Twelve posts stand in a circle at the top of a signal tower, round a sound vent. They need a lid. Heights are from the posts' tops, negative downwards.

- Posts: the circle is 28.0 mm across outside and 25.0 mm inside at the top, and 28.1 mm outside at -2.5 mm. Each post is about 3.3 mm wide, with gaps of 3.6 mm.
- The vent faces up, at -8 mm on the axis. Water jets from above must not strike it directly.
- Sound leaves sideways between the posts, which must stay open below -4 mm.
- The lid is permanent and takes a sideways push of 50 N by hand, so no sharp edges.
- Room: 35 mm across, 5 mm above the posts.
- Outdoor-type wetting, -20 to +45 °C.
- Make 20,000 a year.

A permanent joint on twelve small post tops suits ultrasonic welding, with the lid in the same polycarbonate as the posts. Under the top runs a moulded ridge, 0.6 mm wide and 0.4 mm high, on the posts' middle radius. It touches first and melts into them.

The ridge has to land on posts only 1.5 mm thick, so a rim reaches 2.5 mm down round them with 0.05 mm of play and centres the lid. It also carries the sideways push directly into the posts, and leaves them open below.

The top is 2 mm thick and closed, which keeps jets from above off the vent. Outside the lid is 30.5 mm across, with its upper edge rounded by 2.5 mm for the hand. It is a straight-pull injection moulding, gated under the rim, away from the ridge.

The part in CadQuery (millimetres):

```python
"""Cap. It shields the vent. Its rim locates on the twelve posts; the ridge under it, drawn as moulded, melts into their tops.

z = 0 is the rim's lower edge; the posts' tops are at z = 2.5.
"""

from math import radians, tan
import cadquery as cq

COLLAR_H = 7
DRAFT = 1
PLAY = 0.1
HOUSING_R, HOUSING_TAPER = 15.2, 1.25
CAP_D, CAP_Z, CAP_H, CAP_FILLET = 30.5, 59.5, 4.5, 2.5
WALL, POST_R, RIDGE_H, RIDGE_W = 2, 12.4, 0.4, 0.6


def lean(height, angle=DRAFT):
    return height * tan(radians(angle))


def housing_r(z):
    return HOUSING_R - lean(z - COLLAR_H, HOUSING_TAPER)


depth = CAP_H - WALL
ridge_r = (POST_R + housing_r(CAP_Z + depth)) / 2
cap = (
    cq.Workplane("XZ")
    .polyline([
        (0, depth), (ridge_r - RIDGE_W / 2, depth), (ridge_r, depth - RIDGE_H), (ridge_r + RIDGE_W / 2, depth),
        (housing_r(CAP_Z + depth) + PLAY / 2, depth), (housing_r(CAP_Z) + PLAY / 2, 0),
        (CAP_D / 2, 0), (CAP_D / 2 - lean(CAP_H), CAP_H), (0, CAP_H)])
    .close()
    .revolve(360, (0, 0, 0), (0, 1, 0))
    .faces(">Z").edges().fillet(CAP_FILLET)
)

result = cap
```
